A four-pole alternator for 1000 kVA at 400/230 V, 50 Hz and 1443 A feeds a four-wire network and needs its stator wound, 150 a year. The core is 560 mm long with a bore of 500 and 60 half-closed slots, 13 wide and 48 deep from radius 252; beyond its ends there are 160 in front and 164 behind, inside a barrel of 786 bore through which the cooling air flows, and the leads leave at the top, through an opening that reaches 100 back from the core's rear face. A rotor of 494 diameter is threaded through afterwards, the voltage regulator needs a separate supply of about 69 V, and the coil ends must withstand short circuits.

On a four-wire network, third harmonics would add up in the neutral. Each coil therefore spans 60 degrees, two thirds of a pole's 90, which cancels them.

The copper is wound in two layers, as three phases in star with four parallel paths, so each path carries 1443 / 4 = 361 A. Ten turns in series a phase need 3 × 4 × 10 × 2 / 60 = 4 conductors in a slot. Three more turns of single wire under the wedges give the regulator 231 × 3 / 10 = 69 V.

The diamond-shaped ends reach 130 mm past the core and stay within the room there. Nothing on them comes inside radius 250, so the rotor passes. Outside they end at about 320, which leaves over 70 mm to the barrel for air.

Rings at the core and lacing at the noses hold the ends against short-circuit forces, and varnish bonds everything. The joins lie on top at the rear, under the opening for the leads.

The part in CadQuery (millimetres):

```python
"""Stator winding. Diamond coils in two layers, lashed to a ring at the core and laced at their noses. Their joins lie on top of the rear ends. x runs to the rear along the axis and is 410 at the core's front face; z is up."""

import math
import cadquery as cq


def about(size, middle=0):
    """The two ends of a size that is centred on a place."""
    return middle - size / 2, middle + size / 2


SIDES = (-1, 1)  # the two ways along the axis, or round it
CORE_X = (410, 970)
STATOR_BORE = 500
STATOR_SLOTS, STATOR_SLOT = 60, (13, 48)
STATOR_HEADS = ((251, 320), 130)
COIL_SPAN, COIL_SIDE, COIL_SLANT, COIL_LAYERS = 60, (20, 15), (18, 104), ((267, 275), (303, 307))  # stator coils: degrees; section, reach and radii of their ends
LAYER_WRAP = (586, 536)  # outside and bore of the insulation between the layers
ORIGIN = (0, 0, 0)
X = (1, 0, 0)


def polar(radius, degrees):
    return radius * math.cos(math.radians(degrees)), radius * math.sin(math.radians(degrees))


def ring(span, outside, inside):
    return (
        cq.Workplane("YZ", origin=(span[0], 0, 0))
        .circle(outside / 2)
        .circle(inside / 2)
        .extrude(span[1] - span[0])
    )


def slot_bars(span, reach):
    """The room that the conductors fill in the slots, with their liners and wedges."""
    width, depth = STATOR_SLOT
    middle = STATOR_BORE / 2 + 2 + depth / 2
    return (
        cq.Workplane("YZ", origin=(span[0] - reach, 0, 0))
        .polarArray(middle, 0, 360, STATOR_SLOTS)
        .rect(depth, width)
        .extrude(span[1] - span[0] + 2 * reach)
    )


def end_turn(x, way, heads, overhang, start):
    """A round-edged ring beyond an end of a core; heads are its inner and outer radius."""
    near, far = x + way * start, x + way * overhang
    corner = min(abs(far - near), heads[1] - heads[0]) // 4
    return (
        cq.Workplane("XY")
        .moveTo(near, heads[0])
        .lineTo(near, heads[1] - corner / 2)
        .tangentArcPoint((way * corner / 2, corner / 2))
        .lineTo(far - way * corner, heads[1])
        .tangentArcPoint((way * corner, -corner))
        .lineTo(far, heads[0] + corner)
        .tangentArcPoint((-way * corner, -corner))
        .close()
        .revolve(360, ORIGIN, X)
    )


def coil_side(xs, radii, turn):
    """The slanting stretch of a coil's end, between two radii, from its slot round to its nose."""
    start, end = (cq.Vector(x, *polar(r, way * turn / 2)) for x, r, way in zip(xs, radii, SIDES))
    section = cq.Workplane("YZ", origin=start.toTuple()).rect(*COIL_SIDE).val()
    return cq.Solid.extrudeLinear(section, [], end - start).rotate(ORIGIN, X, turn / 2)


(inner, outer), overhang = STATOR_HEADS
winding = slot_bars(CORE_X, COIL_SLANT[0] - 1)
for x, way in zip(CORE_X, SIDES):
    winding = winding.union(end_turn(x, way, (inner + 8, outer), overhang, COIL_SLANT[1] - 1))
for x, way in zip(CORE_X, SIDES):
    winding = winding.union(ring(about(6, x + way * COIL_SLANT[0]), 2 * (outer - 4), 2 * inner))
    winding = winding.union(ring(sorted(x + way * u for u in COIL_SLANT), *LAYER_WRAP))
    layers = [coil_side([x + way * u for u in COIL_SLANT], radii, hand * COIL_SPAN / 2) for radii, hand in zip(COIL_LAYERS, SIDES)]
    coils = [side.rotate(ORIGIN, X, k * 360 / STATOR_SLOTS) for side in layers for k in range(STATOR_SLOTS)]
    winding = winding.union(cq.Workplane("XY").newObject(coils))

joins = (
    cq.Workplane("XY")
    .polyline([(CORE_X[1] + u, r) for u, r in ((COIL_SLANT[0], outer - 18), (COIL_SLANT[0], outer + 0.5), (overhang - 10, outer + 0.5), (overhang - 10, outer - 18))])
    .close()
    .revolve(COIL_SPAN, ORIGIN, X)
    .rotate(ORIGIN, X, 90 - COIL_SPAN / 2)
)

result = winding.union(joins)
```
